Small tension springs in a clockwork movement need fixed posts to hang on, five in each product and so 1,500 a year. Each post stands in a 1.0 mm hole through a 1.6 mm brass plate and holds a spring's wire loop at a height that depends on its lever: 2.5, 3.8 or 3.9 mm above the plate's top. The strongest spring pulls sideways with 2.2 N at 3.8 mm, the loops are of wire up to 0.25 mm and must not slip off when the movement is turned over, and 2 mm is free below the plate.

One pin can serve all five places if its height is set when it is pressed in. It is a plain brass rod, turned to 1.02 mm for a grip in the 1.0 hole along its whole length.

The length is 6.1 mm. With the loop at 3.9 mm, the pin still fills all but 0.1 mm of the plate. With the loop at 2.5, it stands out 1.3 mm below, within the 2 mm that is free.

A neck 0.5 wide and 0.25 deep, centred 0.7 mm from the end, catches the loop and keeps it from sliding off. It is too thin to press on: its 0.21 mm² of brass yields at about 65 N, while the grip, at some 200 MPa over 5 mm² with a friction of 0.15, takes 150 N. So the pin is pushed in from below, neck first, by its plain end.

The worst bending is at the plate: 2.2 × 3.8 = 8.4 N mm on a section modulus of 0.104 mm³, or 80 MPa. Brass carries that, and it turns quickly at 1,500 a year.

The model, in OpenSCAD:

```openscad
// Anchor. Its lower end lies on z = 0 and its neck is at the top; the plate's top comes at z = 1.5, 1.6 or 2.9, for a loop 3.9, 3.8 or 2.5 above it.

$fn = 96;

anchor_d = 1.02;
anchor_length = 6.1;
neck_at = 0.7;
neck_w = 0.5;
neck_deep = 0.25;
edge = 0.1;
eps = 0.01;

// A turned piece, with a lead-in at each end.
module turned(d, length) {
    r = d / 2;
    rotate_extrude()
        polygon([
            [0, 0],
            [r - edge, 0],
            [r, edge],
            [r, length - edge],
            [r - edge, length],
            [0, length]
        ]);
}

module tube(d, bore, length) {
    difference() {
        cylinder(d = d, h = length);
        translate([0, 0, -eps])
            cylinder(d = bore, h = length + 2 * eps);
    }
}

difference() {
    turned(anchor_d, anchor_length);
    translate([0, 0, anchor_length - neck_at - neck_w / 2])
        tube(2 * anchor_d, anchor_d - 2 * neck_deep, neck_w);
}
```
